500 a year of a rear cover half for the right upper arm of a robot figure, dark in colour. Coordinates: x to the robot's right from its middle, y backward from the arm's axis, z up from the floor.

Inside stands a 25 mm tube at x 147, with an M4 cross hole at z 1,080. A 40 mm square beam at z 1,165 comes in from the chest at x 121, with an M4 cross hole at x 139, z 1,169. Threads for both screws wait ahead of tube and beam. The front half closes at y 0 and has a rebate 1.5 mm under its skin and 2.3 deep. Two 8 mm pegs of an outer shoulder cap enter along y 0 at z 1,122 and 1,194. The arm tube leaves forward, at the elbow.

This half takes all the screws, since guests see the front. It bears no load beyond knocks.

Every screw enters here, so the shell is built round two wells. Their bosses stand on the rear faces of tube and beam, at y 12.5 and 20. The heads sit on 3 mm floors in 9.5 mm wells, about 22 and 29 mm deep. Tightening therefore clamps plastic against steel over a short length and does not pull the skin inward.

It is black ABS, 3 mm thick, moulded with the seam as parting and 1° of draft backward. A lip 2 mm high and about 1.3 thick runs along the rim, 1.7 mm under the skin, and enters the front half's rebate with 0.2 mm of play. It is left out where the beam and the cap's pegs cross the seam.

The armpit wall is notched for half the beam. Just under it a second notch, 9 mm high and 4 deep, also interrupts the lip. It is mirrored from the left arm, where the tray's lead passes, and stays empty here. Half-round seats of 8.2 on the seam take the pegs. The elbow end is closed, since the tube leaves through the front.

CAD program (CadQuery, mm):

```python
"""Right upper arm back. Here x runs to the robot's left: the left piece is drawn first and then mirrored, so this one lies at negative x."""

import math
import cadquery as cq

FRONT, BACK = -1, 1
CLEAR = {3: 3.4, 4: 4.5, 5: 5.5, 6: 6.6, 8: 9}  # clearance holes, ISO 273 medium
WALL, DRAFT = 3, 1
SEAM = 0.3  # each shell stands back so far from the line that it shares with the next
BOND = 0.1  # glue line
PAST = 3  # a half shell's widest line lies so far behind its parting, which gives the rim its draft
REACH = 150  # deeper than any half shell of the figure
WELL_D, WELL_BOSS_D, WELL_FLOOR = 9.5, 14.5, 3  # screw wells of the rear halves
LIP_H, REBATE, LIP_PLAY = 2, 1.5, 0.2  # half-lap seams: the rear half's lip stands in a rebate that begins so far under the front half's skin
OVER = -LIP_H - 0.5  # rooms and openings begin so far before the parting, and pass the lip
BOX = 40
BEAM_Z = 1165
ARM_X = 147
ARM_D = 25
ARM_LEAD_Z, ARM_LEAD_WAY = 1139.5, (9, 4)  # a notch under the beam, for the tray's lead in the left arm; in the right arm it stays empty
UPPER_ARM = ((942.5, 143, 151, 4, 4, 2.2), (944, 137, 157, 10, 10, 2.2), (952, 126, 168, 23, 24, 2.2), (975, 119, 175, 33, 36, 2.2), (1030, 120, 174, 33, 35, 2.2), (1090, 117, 176, 37, 38, 2.2), (1112, 104, 181, 44, 44, 2.2), (1132, 82, 187, 51, 51, 2.3), (1156, 68, 189, 54, 54, 2.4), (1186, 70, 180, 49, 49, 2.4), (1208, 84, 161, 36, 36, 2.3), (1222, 100, 145, 22, 22, 2.2), (1229, 112, 131, 9, 9, 2.2))
ARMPIT_X = 121
PEG_Z, PEG_D = (1122, 1194), 8  # pegs of the shoulder caps
UPPER_ARM_BOLTS = ((ARM_X, 1080, ARM_D / 2), (ARM_X - 8, BEAM_Z + 4, BOX / 2))


def faired(rows):
    """Rows a quarter of a millimetre apart, on curves through the given ones that never overshoot them."""
    lengths = [math.hypot(b[0] - a[0], max(abs(v - u) for u, v in zip(a[1:], b[1:]))) for a, b in zip(rows, rows[1:])]
    rates = [[(v - u) / h for u, v in zip(a, b)] for a, b, h in zip(rows, rows[1:], lengths)]
    slopes = [rates[0], *([2 * p * q / (p + q) if p * q > 0 else 0 for p, q in zip(a, b)] for a, b in zip(rates, rates[1:])), rates[-1]]
    fine = []
    for k, h in enumerate(lengths):
        count = math.ceil(4 * h)
        for t in (i / count for i in range(count)):
            fine.append([(1 + 2 * t) * (1 - t) ** 2 * a + t * (1 - t) ** 2 * h * p + t * t * (3 - 2 * t) * b + t * t * (t - 1) * h * q for a, b, p, q in zip(rows[k], rows[k + 1], slopes[k], slopes[k + 1])])
    return [*fine, list(rows[-1])]


def sections(rows, inset=0):
    """Rows at even steps along the surface that lies inset under the one through the given rows."""
    fine = faired(rows)
    if inset:
        low, high, inner = rows[0][0] + inset, rows[-1][0] - inset, []
        for z in (low, *(r[0] for r in fine[::2] if low < r[0] < high), high):
            window = [r for r in fine if z - inset - 1e-6 < r[0] <= z + inset + 1e-6]
            near = [(r, math.sqrt(max(inset**2 - (r[0] - z) ** 2, 0))) for r in window]
            inner.append([z, max(r[1] + d for r, d in near), *(min(r[i] - d for r, d in near) for i in range(2, len(rows[0]) - 1)), max(near, key=lambda n: n[1])[0][-1]])
        fine = inner
    run = [0]
    for a, b in zip(fine, fine[1:]):
        run.append(run[-1] + math.hypot(b[0] - a[0], max(abs(v - u) for u, v in zip(a[1:], b[1:]))))
    count = min(max(round(run[-1] / 14), 8), 22)
    return [fine[min(sum(s <= run[-1] * k / count - 1e-6 for s in run), len(fine) - 1)] for k in range(count + 1)]


def arch(half, depth, full, lean=0):
    """The six poles of half an oval."""
    rise, shoulder = 0.63 + 0.37 * (full - 2), 0.52 + 0.45 * (full - 2)
    poles = [(half, 0), (half - rise * depth * math.tan(math.radians(lean)), rise * depth), (shoulder * half, (1.6 - rise / 2) * depth)]
    return poles + [(-u, v) for u, v in poles[::-1]]


def skin(rows, side, inset=0):
    """The front or back half of a body, lofted upward through its rows."""
    wires = []
    for z, x0, x1, front, back, full in sections(rows, inset):
        poles = [cq.Vector((x0 + x1) / 2 + u, side * (v - PAST), z) for u, v in arch((x1 - x0) / 2, (front if side == FRONT else back) + PAST, full, DRAFT)]
        wires.append(cq.Wire.assembleEdges([cq.Edge.makeBezier(poles), cq.Edge.makeLine(poles[-1], poles[0])]))
    return cq.Workplane(obj=cq.Solid.makeLoft(wires))


def drafted(outline, side, inset, start=0, end=REACH, radius=6):
    """An (x, z) outline with rounded corners, drawn out from the parting with draft."""
    wire = cq.Wire.makePolygon([cq.Vector(x, side * start, z) for x, z in outline], close=True)
    wire = wire.fillet2D(radius, wire.Vertices()).offset2D(-inset)[0]
    return cq.Workplane(obj=cq.Solid.extrudeLinear(wire, [], cq.Vector(0, side * (end - start), 0), DRAFT))


def turned(profile, x, z, y):
    """A solid of revolution from (r, height) points, rising toward the back wall."""
    return cq.Workplane("XY", origin=(x, y, z)).polyline(profile).close().revolve(360, (0, 0, 0), (0, 1, 0))


def taper(length, angle=DRAFT):
    return length * math.tan(math.radians(angle))


def well_boss(x, z, y):
    return turned([(CLEAR[4] / 2, 0), (WELL_BOSS_D / 2, 0), (WELL_BOSS_D / 2 + taper(REACH), REACH), (0, REACH), (0, WELL_FLOOR), (CLEAR[4] / 2, WELL_FLOOR)], x, z, y)


def well(x, z, y):
    return turned([(0, WELL_FLOOR), (WELL_D / 2, WELL_FLOOR), (WELL_D / 2 + taper(REACH), REACH), (0, REACH)], x, z, y)


def lip(rows, outline, openings):
    """The rear half's lip, before it is hollowed. It stops short of openings."""
    inset = REBATE + LIP_PLAY
    plate = skin(rows, FRONT, inset).intersect(drafted(outline, FRONT, SEAM + inset, 0, LIP_H))
    for way in openings:
        box = way.val().BoundingBox()
        plate = plate.cut(cq.Workplane("XZ", origin=(box.center.x, 0, box.center.z)).rect(box.xlen + 2, box.zlen + 2).extrude(PAST, both=True))
    return plate


def notch(width, z0, z1, depth, x):
    return cq.Workplane("ZX", origin=(x, OVER, (z0 + z1) / 2)).rect(z1 - z0, width).extrude(depth - OVER, taper=DRAFT)


def make_left_upper_arm_back():
    outline = ((90, 920), (220, 920), (220, 1250), (ARMPIT_X, 1250), (ARMPIT_X, 1107), (90, 1078))
    ways = [notch(30, BEAM_Z - BOX / 2 - 0.7, BEAM_Z + BOX / 2 + 0.7, BOX / 2 + SEAM, ARMPIT_X), notch(30, ARM_LEAD_Z - ARM_LEAD_WAY[0] / 2, BEAM_Z, ARM_LEAD_WAY[1], ARMPIT_X)]
    ways += [cq.Workplane("YZ", origin=(160, 0, z)).circle(PEG_D / 2 + BOND).extrude(40) for z in PEG_Z]

    outside = skin(UPPER_ARM, BACK).intersect(drafted(outline, BACK, SEAM))
    outside = outside.union(lip(UPPER_ARM, outline, ways))
    room = skin(UPPER_ARM, BACK, WALL).intersect(drafted(outline, BACK, SEAM + WALL, OVER))
    for way in ways:
        room = room.union(way)
    for x, z, y in UPPER_ARM_BOLTS:
        outside = outside.cut(well(x, z, y))
        room = room.cut(well_boss(x, z, y))
    return outside.cut(room)


result = make_left_upper_arm_back().mirror("YZ")
```
